The left side of a pool robot's lid hangs on this arm, which turns 90° on a 4 mm steel pin pressed into it and takes up to 10 N at the lid when the robot is lifted full of water. From the pin's axis and the robot's centre plane, with left as seen by someone who stands before the robot and faces its nose: the lid offers two screw bosses for 2.9 mm screws, 3 mm above the axis, one 49.6 mm ahead and 73.5 mm left, the other 60.6 mm ahead and 73 mm left; a fixed deck fills the space above and ahead of the axis out to a radius of 44 mm, and carries a stop 31 mm ahead and 3.8 mm up for the open lid; the shell's opening ends 87.7 mm left. The arm is often wet, and 30,000 are needed a year.

A straight arm would hit the deck, so this one goes round it. From the lid's foot it follows a quarter circle about the pin, 47 to 60 mm in radius, and then runs straight up to the eye. The neck's inner radius clears the deck's edge by 3 mm at every angle; the foot's rear edge, 45 mm from the axis, passes it with 1 mm to spare. At 90° the straight part lies against the stop.

Stiffness matters, since a sagging arm would let the lid's catch slip. The neck is 13 mm deep and 7 mm wide, hollowed from both sides to a 2.6 mm web with 2.1 mm flanges. With 10 N at a lever of 55 mm, the section carries about 3.5 MPa.

It is moulded in acetal, which hardly swells in water. The 3.92 mm bore grips the 4 mm pin. The foot is 3.1 mm thick and reaches toward the robot's middle under both bosses; a slide forms its two 3.2 mm holes, which lie across the mould's opening direction.

CAD program (CadQuery, mm):

```python
"""Left hinge arm, where it sits in the robot with the lid shut: x = 0 is the centre plane and the arm lies toward -x; the pin's axis is at y = 20, z = 203; ahead is -y, up is +z."""

import math
import cadquery as cq

DRAFT = 0.6
CLEAR = {2.9: 3.2, 3.5: 3.9, 4.2: 4.6}
HINGE_Y = 20
HINGE_Z = 203
ARM_X = 80
ARM_W = 7
NECK_INNER, NECK_OUTER, NECK_RIM = 47, 60, 2.1  # radii of the arms' swan neck, and its flanges
ARM_SCREWS, ARM_FOOT, FOOT_T = [(73.5, -29.6), (73, -40.6)], 206, 3.1


def lean(height, draft=DRAFT):
    return height * math.tan(math.radians(draft))


def polar(r, angle):
    return r * math.cos(math.radians(angle)), r * math.sin(math.radians(angle))


def side_profile(x, runs):
    """A closed side profile at x. A run of two (y, z) is a line, of three an arc; lines join the runs."""
    profile = cq.Workplane("YZ", origin=(x, 0, 0)).moveTo(*runs[0][0])
    for k, run in enumerate(runs):
        if k:
            profile = profile.lineTo(*run[0])
        profile = profile.lineTo(*run[1]) if len(run) == 2 else profile.threePointArc(*run[1:])
    return profile.close()


def arc(centre, r, start, end):
    return [(centre[0] + polar(r, a)[0], centre[1] + polar(r, a)[1]) for a in (start, (start + end) / 2, end)]


def make_left_arm():
    """Swan neck round the hinge: it passes under the deck's edge, and is stiff enough to keep the lid's catch from slipping."""
    hinge = (HINGE_Y, HINGE_Z)

    def neck(x, k):
        return side_profile(x, [
            arc(hinge, NECK_OUTER - k, 178.5 + k, 279 - k),
            arc(hinge, 5 - k, -45, 225),
            arc(hinge, NECK_INNER + k, 265.3 + k, 178.5 + k),
        ]).val()

    arm = cq.Workplane(obj=cq.Solid.makeLoft([neck(ARM_X, 0), neck(ARM_X + ARM_W, lean(ARM_W, 0.7))], True))

    # foot under the lid, and its root in the neck
    for x, deep in ((68, FOOT_T), (ARM_X + 4, FOOT_T), (ARM_X + 2.4, 8)):
        low, high = ARM_FOOT - deep, ARM_FOOT + 0.05
        foot = (
            cq.Workplane("YZ", origin=(ARM_X, (-44.8 - 25) / 2, (low + high) / 2))
            .rect(44.8 - 25, high - low)
            .extrude(x - ARM_X, taper=DRAFT)
        )
        arm = arm.union(foot)

    # pockets that leave the web between the flanges
    for start, end in ((ARM_X - 1, ARM_X + 2.2), (ARM_X + ARM_W - 2.2, ARM_X + ARM_W + 1)):
        pocket = side_profile(start, [
            arc(hinge, NECK_OUTER - NECK_RIM, 181.5, 277),
            [(HINGE_Y + 1.6, HINGE_Z - 4.6), (HINGE_Y - 1.6, HINGE_Z - 4.6)],
            arc(hinge, NECK_INNER + NECK_RIM, 268, 181.5),
        ]).extrude(end - start)
        arm = arm.cut(pocket)

    pin = cq.Workplane("YZ", origin=(ARM_X - 1, *hinge)).circle(3.92 / 2).extrude(10)
    screws = (
        cq.Workplane("XY", origin=(0, 0, ARM_FOOT + 1))
        .pushPoints(ARM_SCREWS)
        .circle(CLEAR[2.9] / 2)
        .extrude(-5)
    )
    return arm.cut(pin).cut(screws).mirror("YZ")


result = make_left_arm()
```
